Four finger-turned catches keep a glass photomask (2.3 mm thick, 92 g) from falling out of its holder while a student carries it, chrome side down. One design must serve all corners; that makes 120 a year.

Each hangs in a shallow pocket under the holder. Measure down from the pocket's floor and sideways from the pivot, a 3.95 mm shoulder 5 mm long, of which a wave washer under the screw's head takes 0.5 mm. The mask's underside is 2.8 mm down and its edge 5.7 mm from the pivot. A pocket wall, 1.5 mm high, stands 3.55 mm to one side of the pivot: on the left at two corners, on the right at the others. The catch should stop against it when shut, and again half a turn outward.

The wafer chuck passes 4 mm from the pivot on the wall's side, so a shut catch must stay clear of that. Don't scratch the mask.

Acetal is softer than glass and chrome, slides without grease and sheds little, so the catch is milled from acetal bar.

It is a turn button, 4.5 mm high, which is the 5 mm shoulder less the washer. The lip reaches 9 mm from the pivot and so holds 3.3 mm of the mask's edge. Its upper face is 3.1 mm down, 0.3 mm clear of the mask, and it is 1.4 mm thick. If one lip bore the whole mask, it would see 0.9 N × 6 mm / 2.3 mm³, about 2 MPa.

The hub is 7 mm wide, round at the back and square toward the lip. The square corners lie 4.6 mm from the pivot and the wall only 3.55 mm, so they stop the catch both shut and half a turn outward. Both sides are alike, so it fits left and right corners.

Half the width is 3.5 mm, which leaves 0.5 mm to the passing chuck. The bore is 4.1 mm, to turn freely.

The part in FreeCAD (millimetres):

```python
"""Mask catch. A turn button: it hangs from z = 0 and reaches under the mask's edge along -y. Its hub's square corners stop it, shut and half a turn outward."""

import FreeCAD as App
import Part
from FreeCAD import Vector

MASK_T = 2.3

CATCH_W = 7
CATCH_T = 4.5
CATCH_REACH = 9
CATCH_SUNK = 0.5
CATCH_GAP = MASK_T + 0.3  # from the seat to the lips: 0.2 over the thickest mask

half = CATCH_W / 2
hub = Part.makeCylinder(half, CATCH_T, Vector(0, 0, -CATCH_T))
corners = Part.makeBox(CATCH_W, 3, CATCH_T, Vector(-half, -3, -CATCH_T))

lip = Part.makeBox(CATCH_W, CATCH_REACH, CATCH_T - CATCH_SUNK - CATCH_GAP, Vector(-half, -CATCH_REACH, -CATCH_T))
tip_edges = [
    e for e in lip.Edges
    if e.CenterOfMass.y < -CATCH_REACH + 0.1 and abs(e.CenterOfMass.x) > half - 0.1
]
lip = lip.makeFillet(2, tip_edges)

bore = Part.makeCylinder(4.1 / 2, CATCH_T, Vector(0, 0, -CATCH_T))

part = hub.fuse(corners).removeSplitter()
part = part.fuse(lip).removeSplitter()
result = part.cut(bore).removeSplitter()
Part.show(result)
```
